Mains and audio connectors of a desk amplifier share one panel at the back. Coordinates in mm from its centre, seen from outside.

- Seat: a recess in a wooden wall, 136.6 × 48.6, 2 deep, corner radii 5.5. Pilot holes for 2.5 thick wood screws on a 124 × 32 pattern. Behind lies a 104 × 34 window.
- Mains inlet at (27, 0): body 27 × 31 with corner radii 2, two M3 screws 36 apart, side by side.
- Four phono sockets at x = -20 and -40, y = ±8. They must stay insulated from the panel. Their shoulder washers are 9.6 across at the shoulder.
- M3 earth point at (-2, 0).
- Unplugging the cord pulls the inlet outward with 50 N.
- The panel can be touched, so it must take an earth connection.
- Yearly need: 300. No dies.

The 2 mm recess sets the thickness if the panel is to lie flush, and the earth connection calls for metal. A laser-cut blank of DC01 steel does both without tooling. It is deburred and powder coated, with the earth point masked.

The blank measures 136 × 48 mm with 5.5 mm corners, so it has 0.3 mm of play in its recess.

The inlet's cut-out is 27.3 × 31.3 mm and leaves only 16.7 mm of steel above and below it together. This is the weak section: with 50 N shared by the inlet's two screws, it sees about 955 N·mm / 11.1 mm³ = 86 MPa, which the steel bears without yielding.

The phono holes are 10 mm, which leaves 0.2 mm round each washer's shoulder before the coat and keeps the sockets off the metal. Screw holes are 3.2 mm for the wood screws and 3.4 mm for the inlet. The 3 mm earth hole takes a self-clinching stud.

CAD program (OpenSCAD, mm):

```openscad
// Rear panel.

$fn = 96;

PLATE_T = 2;
PLAY = 0.3;
SCREW_HOLE = 3.2;
M3_HOLE = 3.4;
STUD_D = 3;
REAR_W = 136;
REAR_H = 48;
REAR_R = 5.5;
REAR_SCREWS = [124, 32];
INLET_X = 27;
INLET_CUT = [27, 31];
INLET_PITCH = 36;
INLET_R = 2;
PHONO_X = -30;
PHONO_PITCH = [20, 16];
PHONO_HOLE = 10;
REAR_STUD_X = -2;

function grid(pitch, x = 0, y = 0) =
    [for (j = [-1, 1], i = [-1, 1]) [x + i * pitch[0] / 2, y + j * pitch[1] / 2]];

INLET_SCREWS = [for (s = [-1, 1]) [INLET_X + s * INLET_PITCH / 2, 0]];
PHONOS_AT = grid(PHONO_PITCH, x = PHONO_X);
REAR_HOLES = [
    [SCREW_HOLE, grid(REAR_SCREWS)],
    [M3_HOLE, INLET_SCREWS],
    [STUD_D, [[REAR_STUD_X, 0]]],
    [PHONO_HOLE, PHONOS_AT]
];

module rounded_rect(w, h, r) {
    offset(r = r)
        square([w - 2 * r, h - 2 * r], center = true);
}

module panel() {
    difference() {
        rounded_rect(REAR_W, REAR_H, REAR_R);

        for (hole = REAR_HOLES, at = hole[1])
            translate(at)
                circle(d = hole[0]);

        translate([INLET_X, 0])
            rounded_rect(INLET_CUT[0] + PLAY, INLET_CUT[1] + PLAY, INLET_R);
    }
}

translate([0, 0, -PLATE_T])
    linear_extrude(height = PLATE_T)
        panel();
```
